A toy robot's left forearm closes round the parts that it joins, and this is its rear half; distances run in mm down the forearm from the elbow's centre. The upper arm, 26 across, enters to 16.2 and has a 7.9 cross hole at 9; the hand's tang, 16 × 30, enters through the far end at 74.3 and has an 8.1 cross hole at 66, with a loose ring 62 across between hand and forearm. On the outer side, at 42, a 4 mm hose comes in with a collar whose neck, 5.4 across and 2.4 long, starts 34.5 from the middle, behind it a flange 8 across. The front half offers screw bosses at 9 and 66 on the middle line, 4 and 9 ahead of the split, and at 25, 21 to either side, at the split; each ends in a spigot 4.6 across and 1.2 high, and takes a 2.6 × 8 tapping screw. Hand and hose must each stand a 90 N pull; 100,000 a year.

Pulls decide the inside. The screw tubes at elbow and wrist, 7.6 mm across, pass through the cross holes of arm and hand, so the same screws that shut the forearm also lock both in. The wrist's tube reaches 9 mm past the split to meet its boss. Half of a 90 N pull, 45 N, acts on it some 16 mm from the shell's wall and bends it there with about 17 MPa.

The hose's collar lies in a half seat with a 5.5 mm neck. This half takes 45 N on 13 mm² of flange, 3.4 MPa, and the hose needs no glue.

The shape is a half barrel up to 34 mm in radius, with a round knob on each side; the outer one holds the hose. I mould it in ABS with 2 mm walls. A rib at 14.8 mm supports the upper arm's end, and the end wall has a window for the tang.

All four screw heads sink into this rear half, out of sight from the front.

CAD program (CadQuery, mm):

```python
"""Forearm back. The origin is the elbow's centre: X runs outward, Y up the forearm, so that distances down it are negative, and Z forward from the split."""

import math
import cadquery as cq

WALL = 2.0
RIB_DRAFT = 0.6
SHUT_OFF = 4  # the lean of faces where a mould's halves meet
RIB = 1.1  # at its tip
ROOT_COVE = 0.5
PLAY = 0.2  # of a moulded journal
FAR = 60  # beyond every shell
HOSE_D = 4
HOSE_COLLAR = [(8, 2), (5.4, 2.4), (7, 1.2)]  # inner flange, neck and outer flange, each across and long; the halves close round the neck
KNOB_WALL = 34.5
ARM_D = 26
BARREL_TOP = [(0, 1.2), (20.5, -1), (22, -2.5), (22.5, -5.5), (26, -7.5)]  # radius, Y
HAND_BARREL = [*BARREL_TOP, (30.5, -18), (33.3, -35), (33.3, -54), (30.8, -71), (26, -76.5), (0, -79)]  # curved from (26, -7.5) to (30.8, -71)
KNOB_Y, KNOB_D, KNOB_X = -42, 21, 37.5
RIM_LUG, RIM_LUG_Y, RIM_LUG_R, SIDE_PAD = (5, 4.5), -4.5, (19, 24.5), (-33, -11, 4.5)  # lugs round the elbow, and a pad above the inner knob
WRIST_FROM = -74.3
PALM_W, PALM_Z = 16, 15
TUBE_D, COUNTERBORE_D, CLEARANCE_D = 7.6, 5.2, 2.9
SPIGOT_D, SPIGOT, SEAT = 4.6, 1.2, 3
ELBOW_SCREW = (0, -9)
HAND_SCREWS = [ELBOW_SCREW, (0, -66), (-21, -25), (21, -25)]
TUBE_REACH = {ELBOW_SCREW: 4, HAND_SCREWS[1]: 9}
ELBOW_RIB_Y = -14.8


def tan(degrees):
    return math.tan(math.radians(degrees))


def shifted(points, by):
    """An open line with every side moved to its left."""
    normals = []
    for (x0, y0), (x1, y1) in zip(points, points[1:]):
        length = math.hypot(x1 - x0, y1 - y0)
        normals.append(((y0 - y1) / length, (x1 - x0) / length))
    out = []
    for (x, y), a, b in zip(points, normals[:1] + normals, normals + normals[-1:]):
        reach = by / (1 + a[0] * b[0] + a[1] * b[1])
        out.append((x + reach * (a[0] + b[0]), y + reach * (a[1] + b[1])))
    return out


def prism(w, h, at, z0, z1, draft, corner=0):
    """A rectangle drawn from z0 to z1, narrowing by its draft on the way."""
    loss = abs(z1 - z0) * tan(draft)
    foot = cq.Sketch().rect(w, h)
    top = cq.Sketch().rect(w - 2 * loss, h - 2 * loss)
    if corner:
        foot = foot.vertices().fillet(corner)
        top = top.vertices().fillet(max(corner - loss, 0.3))
    top = top.moved(cq.Location(cq.Vector(0, 0, z1 - z0)))
    return cq.Workplane("XY").placeSketch(foot, top).loft(ruled=True).translate((*at, z0))


def post(at, d, z0, z1, draft):
    """A round post or pin along Z, d across at z0, narrowing by its draft toward z1."""
    height = abs(z1 - z0)
    angle = math.radians(37)
    plane = cq.Plane((*at, z0), (math.cos(angle), math.sin(angle), 0), (0, 0, z1 - z0))
    cone = cq.Solid.makeCone(d / 2, d / 2 - height * tan(draft), height)
    return cq.Workplane(obj=cone.moved(cq.Location(plane)))


def turned(plane, points):
    """A body of revolution. points: (radius, distance along), from the axis round to the axis."""
    return plane.polyline(points).close().revolve(360, (0, 0), (0, 1))


def bore(plane, d, start, end):
    """A round way along a line of the seam plane; its ends are coned for draft."""
    cone = math.copysign(d / 2 * tan(3), end - start)
    return turned(plane, [(0, start - cone), (d / 2, start), (d / 2, end), (0, end + cone)])


def arm_axis():
    return cq.Workplane("ZY")


def knob_axis():
    return cq.Workplane("ZX", origin=(0, KNOB_Y, 0))


def barrel(inset=0):
    points = shifted(HAND_BARREL, -inset)
    points[0], points[-1] = (0, points[0][1]), (0, points[-1][1])
    return (
        arm_axis()
        .polyline(points[:5])
        .spline(points[5:9], includeCurrent=True)
        .lineTo(*points[9])
        .lineTo(*points[10])
        .close()
        .revolve(360, (0, 0), (0, 1))
    )


def forearm_form(inset=0):
    r, end = KNOB_D / 2 - inset, KNOB_X - 1.6 * inset
    knobs = turned(
        knob_axis(),
        [(0, -end - 0.5), (r - 1, -end), (r, 1 - end), (r, end - 1), (r - 1, end), (0, end + 0.5)],
    ).translate((0, 0, 0.15 * inset))
    wrist = WRIST_FROM + 0.05 + inset
    below = prism(100, wrist + 100, (0, (wrist - 100) / 2), 3, -FAR, -RIB_DRAFT)
    return barrel(inset).union(knobs).cut(below)


def collar_seat(wall, end):
    """The way for a hose and its collar, along a line of the seam plane."""
    (inner, behind), (neck, long), (outer, ahead) = ((d / 2 + 0.05, z) for d, z in HOSE_COLLAR)
    r = HOSE_D / 2 + 0.1
    steps = [
        (0, -behind - 2), (inner, -behind - 1.5), (inner, 0), (neck, 0.04), (neck, long - 0.08),
        (outer, long - 0.04), (outer, long + ahead + 0.1), (r, long + ahead + 0.2),
        (r, end - wall), (0, end - wall + 0.2),
    ]
    return turned(knob_axis(), [(r, wall + z) for r, z in steps])


beyond_seam = cq.Workplane("XY").box(200, 200, FAR, centered=(True, True, False))

# The bays that the rib leaves of the half shell's room, with the rib's roots rounded
rib = prism(80, RIB, (0, ELBOW_RIB_Y), 3, -FAR, -RIB_DRAFT)
bays = (
    forearm_form(WALL)
    .cut(beyond_seam.translate((0, 0, 2)))
    .cut(rib)
    .edges(cq.selectors.BoxSelector((-50, ELBOW_RIB_Y - 1.8, -50), (50, ELBOW_RIB_Y + 1.8, 1)))
    .fillet(ROOT_COVE)
)
room = bore(arm_axis(), ARM_D + PLAY, ELBOW_RIB_Y - 3, ELBOW_RIB_Y + 3).union(bays)
for at in HAND_SCREWS:
    room = room.cut(post(at, TUBE_D, TUBE_REACH.get(at, 9), -FAR, -0.5))

# The outside, with its lugs and pad
part = forearm_form()
part = part.union(prism(*RIM_LUG, (0, RIM_LUG_Y), -RIM_LUG_R[0], -RIM_LUG_R[1], 3, corner=0.8))
for way in (-1, 1):
    lug_at = (way * sum(RIM_LUG_R) / 2, RIM_LUG_Y)
    part = part.union(prism(RIM_LUG_R[1] - RIM_LUG_R[0], RIM_LUG[1], lug_at, 0, -RIM_LUG[0] / 2, 3, corner=0.8))
pad = prism(20, SIDE_PAD[1] - SIDE_PAD[0], (-30, (SIDE_PAD[0] + SIDE_PAD[1]) / 2), 1, -SIDE_PAD[2], 10)
part = part.union(barrel(-0.8).intersect(pad))

part = part.cut(room).cut(beyond_seam)

# The ways for the arm, the hose, the knobs and the palm
part = part.cut(bore(arm_axis(), ARM_D + PLAY, -4, 2))
part = part.cut(collar_seat(KNOB_WALL, KNOB_X + 3))
for way in (-1, 1):
    part = part.cut(bore(knob_axis(), KNOB_D - 7, way * (KNOB_X - 0.7), way * 40).translate((0, 0, 0.3)))
part = part.cut(prism(PALM_W + PLAY, 6, (0, WRIST_FROM), -(PALM_Z + 0.15), 1, -SHUT_OFF))

# What the tubes have beyond the seam
for at, reach in TUBE_REACH.items():
    part = part.union(post(at, TUBE_D, reach, 0, -0.5))

# Counterbores with a seat for the head and a socket for the spigot
for at in HAND_SCREWS:
    z = TUBE_REACH.get(at, 0)
    hole = (
        post(at, SPIGOT_D + PLAY, z + 1, z - SPIGOT - 0.1, 1)
        .union(post(at, CLEARANCE_D, z, z - SEAT - 1, -1))
        .union(post(at, COUNTERBORE_D, z - SEAT, -FAR, -0.5))
    )
    part = part.cut(hole)

result = part
```
